- One of three equal coils in series that magnetize parts in a common bore. Together they must give at least 1.3 mT/A at the centre, at 25.5 mm pitch.
- Datum: the coil's axis and lower face.
- Inside: an insulated tube, 23.9 mm across.
- Above and below: cooled insulating discs, 1 mm thick, which take the heat. Coil and discs together sit in slots 19.3 mm high.
- Outside: a strengthening band goes round the coil without a break; coil and band stay within 53.3 mm radius, where the slots end.
- Connections: copper faces at 64 mm radius, one under the lower lead, one over the upper lead (under it on the top coil), 16.6° further round.
- Pulses of 2,500 A, 80 A rms, at 1,000 V.
- Cast in resin afterwards.
- 120 a year.

Heat may leave only through the flat faces, so the conductor is copper strip, 8 x 1.5 mm, wound with its 8 mm along the axis. Two such layers make a double pancake 17 mm high, and every turn reaches a cooled face without crossing another turn.

Each layer has 18 turns between 25 and 90 mm diameter, 1.8 mm a turn with its glass cover. Three coils of 36 turns give about 1.5 mT/A. The strip's 12 mm² carries 80 / 12 = 6.7 A/mm² rms.

A double pancake is wound from the middle of its strip, so both ends come out at the outside. Each is folded flat into its own face, 1.5 mm thick, and runs to 70 mm radius to lap its connection. That leaves 14 mm of plain rim between them for the band.

The model, in build123d:

```python
"""Coil. A double pancake. Each end of the strip is folded to its own face and leaves flat, past the strengthening band."""

from math import asin, degrees
from build123d import *

SOCKET_PITCH = 54
COIL_BORE = 25
COIL_D = 90
COIL_H = 17
COILS = 3
STRIP_W = 8
STRIP_T = 1.5
TAIL_R = 70
TERMINAL_R = 64
FAN = degrees(asin(SOCKET_PITCH / 2 / TERMINAL_R))  # half the angle between the end connections of the three coils, which stand 54 mm apart
TAIL_STEP = 2 * FAN / COILS
UP = (Align.CENTER, Align.CENTER, Align.MIN)


def ring(bore, outside, height):
    with BuildPart() as part:
        Cylinder(outside / 2, height, align=UP)
        Hole(bore / 2)
    return part.part


with BuildPart() as part:
    add(ring(COIL_BORE, COIL_D, COIL_H))
    with Locations(Pos(), Location((0, 0, COIL_H - STRIP_T), TAIL_STEP)), Locations((TAIL_R, 0)):
        Box(TAIL_R - COIL_D / 2 + STRIP_T, STRIP_W, STRIP_T, align=(Align.MAX, Align.CENTER, Align.MIN))

result = part.part
```
